A robot's shoulder motor drives a bought reducer whose first gears lie deep inside it. This piece reaches them. Measure from the motor's face.

- Shaft 22 x 55 mm, key 6 mm wide from 12 to 40 mm, M6 thread in the end; the motor's pilot is 5 mm high.
- A 35 x 52 x 7 oil seal runs on the piece from 7 to 14 mm and is in place before it goes in.
- The reducer begins at 26 mm and has a 40 mm bore.
- Three gears of 60 teeth, module 1, profile shift -0.3, stand evenly round the axis at 37.5 mm, with faces from 94 to 104 mm.

The first stage must be 4 to 1. Peak torque is 19 N m, reversing, at 3000 rpm in grease. Quantity: 300 a year.

Four to one against 60 teeth means 15 teeth. That few would be undercut, so I shift the profile by +0.3; the mating gears' -0.3 keeps the centres at 37.5 mm. The tip is then 17.6 mm, which passes seal and reducer bore easily.

The teeth are narrower than the motor's shaft, so they cannot sit on it. A 35 mm sleeve grips the shaft and carries the seal, and ends at 61 mm. A 12.6 mm neck then reaches on to the teeth, from 93 to 105 mm. It lies just under their 13.1 mm root, which frees the hob.

A long M6 screw passes through the neck's 6.6 mm hole into the shaft. The hollow neck still has a torsional modulus of 363 mm³, so 19 N m gives 52 MPa.

The steel is 16MnCr5, turned, hobbed, case-hardened and ground. Bore play is 0.01 mm, so that the three gears share the load.

The model, in FreeCAD:

```python
"""J2 pinion."""

import math
import FreeCAD as App
import Part
from FreeCAD import Vector

CLEAR = {3: 3.4, 4: 4.5, 5: 5.5, 6: 6.6, 8: 9, 10: 11, 12: 13.5}


def sin(angle):
    return math.sin(math.radians(angle))


def cos(angle):
    return math.cos(math.radians(angle))


def tan(angle):
    return math.tan(math.radians(angle))


def polar(r, angle, z=0):
    return Vector(r * cos(angle), r * sin(angle), z)


PINION_PLAY = 0.01
# The motor's pilot, shaft and key
PILOT_H = 5
SHAFT, SHAFT_L = 22, 55
KEY, KEY_AT = 28, 12
KEY_W = 6
KEY_ROOM = 2.8
SHAFT_TAP = 6
# The gear
MODULE, TEETH, SHIFT = 1, 15, 0.3
Z0, Z1 = 93, 105
BACKLASH = 0.05  # of a module, off each gear
# The pinion's body
SLEEVE, SLEEVE_TO, NECK = 35, 61, 12.6
RELIEF_W, TOOTH_LEAD = 5, 1  # chip room at the end of a keyway; chamfer on the end of the teeth that goes into mesh first
TIP_D = MODULE * (TEETH + 2 + 2 * SHIFT)


def turned(profile, angle=0):
    """A solid of revolution about z, from (r, z) points; angle is where its seam lies."""
    points = [polar(r, angle, z) for r, z in profile]
    face = Part.Face(Part.makePolygon(points + points[:1]))
    return face.revolve(Vector(0, 0, 0), Vector(0, 0, 1), 360)


def line(a, b):
    return Part.LineSegment(a, b).toShape()


def arc(a, b, c):
    return Part.Arc(a, b, c).toShape()


def spline(points):
    curve = Part.BSplineCurve()
    curve.interpolate(points)
    return curve.toShape()


def spur(z0, z1, over=0):
    """An involute spur gear, 20 degrees, with a tooth on +x; over lengthens the teeth."""
    m, n = MODULE, TEETH
    pitch = m * n / 2
    base, tip, root = pitch * cos(20), pitch + m * (1 + SHIFT) + over, pitch - m * (1.25 - SHIFT)

    def roll(r):
        a = math.acos(min(base / r, 1))
        return math.degrees(math.tan(a) - a)

    def half(r):
        return math.degrees(m * (math.pi / 2 + 2 * SHIFT * tan(20) - BACKLASH) / 2 / pitch) + roll(pitch) - roll(r)

    low = root + 0.15 * m
    flank = [(r, half(r)) for r in (low + (tip - low) * k / 4 for k in range(5))]
    foot = min(flank[0][1] + math.degrees(0.15 * m / root), 170 / n)
    edges = []
    for a in (360 * k / n for k in range(n)):
        edges.append(line(polar(root, a - foot, z0), polar(low, a - flank[0][1], z0)))
        edges.append(spline([polar(r, a - h, z0) for r, h in flank]))
        edges.append(arc(*(polar(tip, a + t * flank[-1][1], z0) for t in (-1, 0, 1))))
        edges.append(spline([polar(r, a + h, z0) for r, h in reversed(flank)]))
        edges.append(line(polar(low, a + flank[0][1], z0), polar(root, a + foot, z0)))
        edges.append(arc(polar(root, a + foot, z0), polar(root, a + 180 / n, z0), polar(root, a + 360 / n - foot, z0)))
    return Part.Face(Part.Wire(edges)).extrude(Vector(0, 0, z1 - z0))


def pinion_sections():
    """A pinion's outside, and its bore for the motor's shaft with the keyway's chip room."""
    mouth, relief = PILOT_H + 1, KEY_AT + KEY
    sleeve, neck, tip, r = SLEEVE / 2, NECK / 2, TIP_D / 2, (SHAFT + PINION_PLAY) / 2
    outside = [(sleeve - 0.5, mouth), (sleeve, mouth + 0.5), (sleeve, SLEEVE_TO - 3), (sleeve - 1, SLEEVE_TO), (neck + 1, SLEEVE_TO), (neck, SLEEVE_TO + 1),
               (neck, Z0 - 1), (neck + 1, Z0), (tip, Z0), (tip, Z1 - TOOTH_LEAD), (tip - TOOTH_LEAD, Z1)]
    room = SHAFT / 2 + KEY_ROOM + 0.7
    inside = [(r + 0.5, mouth), (r, mouth + 0.5), (r, relief), (room, relief), (room, relief + RELIEF_W), (r, relief + RELIEF_W), (r, SHAFT_L),
              (CLEAR[SHAFT_TAP] / 2, SHAFT_L), (CLEAR[SHAFT_TAP] / 2, Z1)]
    return outside, inside


def cut_teeth(body):
    gaps = Part.makeCylinder(TIP_D / 2 + 1, Z1 - Z0 + 2, Vector(0, 0, Z0 - 1))
    gaps = gaps.cut(spur(Z0 - 1, Z1 + 1, 0.2))
    return body.cut(gaps)


outside, inside = pinion_sections()
# The seam lies in a tooth gap that is also within the keyway, so no face is split
part = turned(outside + inside[::-1], 180 / TEETH)
part = cut_teeth(part)
keyway = Part.makeBox(SHAFT / 2 + KEY_ROOM, KEY_W, SHAFT_L, Vector(0, -KEY_W / 2, KEY_AT + KEY - SHAFT_L))
part = part.cut(keyway)

result = part
Part.show(result)
```
